- Job: the rear member of a control ledge. It fixes the ledge to a cabinet and carries the rear of its top.
- Datum: middle of the rear face, on the ledge's bottom sheet.
- Cabinet: a tube with 3 mm wall and holes for M6 screws, put in from inside, at x ±240 and ±550, heights 14.1 and 53.1 mm.
- Top sheet: its underside is 91.7 high at the rear face and falls 12° forward.
- Side sheets: inner faces at x ±623.8.
- A sensor trough, 1,140 long, lies against the front face between heights 58 and 79.
- Nuts of buttons 90 mm ahead, at x ±385, ±112, 0 and 510, are tightened from behind before the ledge is mounted. A cable passes at x 440, height 34.
- Load: 300 N down, 50 mm ahead, near the middle.
- Indoor use; 60 a year.

The load tips the ledge with 300 N x 50 mm = 15 N m. Screw rows 39 mm apart turn that into 385 N, or about 190 N on each of the two nearest upper screws. They need real threads, so the plate is 6.35 mm mild steel, tapped M6 right through, which gives six turns.

It is laser-cut, tapped in a jig, welded into the ledge and powder coated with it, the eight threads plugged to keep the powder out. At 90.3 mm high, its front upper edge just meets the sloping top.

Three windows, 55 mm high and 280, 450 and 280 wide, let a spanner reach every button nut and let the cable through. Strips 30 mm wide remain round the inner screws. The windows stop at height 65, so their upper edges run behind the trough and give its weld stitches a place.

The model, in build123d:

```python
"""Ledge back, lying on its rear face: y is the height above the bottom sheet, and z (UP) points to the ledge's front."""

import math
from build123d import *

UP = (0, 0, 1)
CUT = Mode.SUBTRACT
THIN = 1.21
SHEET = 1.9
LUG = 6.35
WIDTH = 1250
HALF = WIDTH / 2
LEDGE_Z = 519
LEDGE_TOP = 612.6
LEDGE_SLOPE = 12
LUG_XS, LUG_ZS = (-550, -240, 240, 550), (535, 574)


def facing(point, along):
    return Plane(origin=point, z_dir=along).location


def rounds(points, along, d, length, mode=Mode.ADD):
    with Locations(*[facing(p, along) for p in points]):
        Cylinder(d / 2, length, align=(Align.CENTER, Align.CENTER, Align.MIN), mode=mode)


def drill(points, along, d, depth):
    rounds(points, along, d, depth, CUT)


def pad(plane, w, h, r, amount, at=((0, 0),), mode=Mode.ADD):
    """Extrudes rectangles with round corners."""
    with BuildSketch(plane) as outline:
        with Locations(*at):
            RectangleRounded(w, h, r) if r else Rectangle(w, h)
    extrude(outline.sketch, amount, dir=plane.z_dir, mode=mode)


height = LEDGE_TOP - LUG * math.tan(math.radians(LEDGE_SLOPE)) - LEDGE_Z - SHEET
with BuildPart() as plate:
    pad(Plane.XY, 2 * (HALF - THIN), height, 1, LUG, [(0, height / 2)])
    for a, b in zip(LUG_XS, LUG_XS[1:]):
        pad(Plane.XY, b - a - 30, 55, 6, LUG, [((a + b) / 2, 37.5)], CUT)
    drill([(x, z - LEDGE_Z - SHEET, 0) for x in LUG_XS for z in LUG_ZS], UP, 6, LUG)

result = plate.part
```
